- One of two cross walls in a drawer's grid of cufflink cells.
- Datum: the strip's middle, on the lined drawer floor.
- Three walls, each 3 thick and 22 high, cross it at x = -35, 0 and 35. They stand on the floor and have slots open at the top, 3.2 wide and 12.6 deep with round ends.
- Its ends meet two long dividers with faces at x = ±68.5.
- The drawer's rim is 30 above the floor.
- It is glued in, and only has to keep cufflinks apart without scratching them.
- 10,000 a year.

This is a light partition, so covered board does: 3 mm thick, with a suede face that is kind to metal, and cheap to cut on a steel-rule die.

The strip is 137 mm long, to fit between the dividers, and 22 mm high, level with the walls that it crosses. Three slots open at the bottom, so it drops over those walls from above and the parts hold each other upright while the glue sets.

Each slot is 3.2 mm wide, 0.2 mm more than the board. Its straight part runs to 11 mm, half the height, and a round end goes on to 12.6 mm. The square edge of the crossing wall therefore never meets the rounding, and both parts sit down on the floor. Above each slot 9.4 mm of board remains, enough to handle it without creasing.

The model, in OpenSCAD:

```openscad
// Cell strip, drawn upside down: the slotted edge, which stands on the drawer floor, lies on y = 0, and y points down.

$fn = 96;

PLAY = 0.2; // of a slot over the board's thickness
DIVIDER = 3;
DIVIDER_HEIGHT = 22;
LINK_CELL = [32, 30];
LINK_COLUMNS = 4;
LINK_ROWS = 3;
GRID = [LINK_COLUMNS * (LINK_CELL[0] + DIVIDER) - DIVIDER, LINK_ROWS * (LINK_CELL[1] + DIVIDER) - DIVIDER];
LINK_SPINES = [for (i = [1 : LINK_COLUMNS - 1]) (GRID[0] + DIVIDER) * (i / LINK_COLUMNS - 0.5)];
length = GRID[0];
height = DIVIDER_HEIGHT;
thick = DIVIDER;
slots = LINK_SPINES;
width = DIVIDER + PLAY;

module cutters() {
    for (x = slots)
        hull()
            for (y = [-height / 2, height / 2])
                translate([x, y])
                    circle(d = width);
}

linear_extrude(height = thick, center = true)
    difference() {
        translate([0, -height / 2])
            square([length, height], center = true);
        cutters();
    }
```
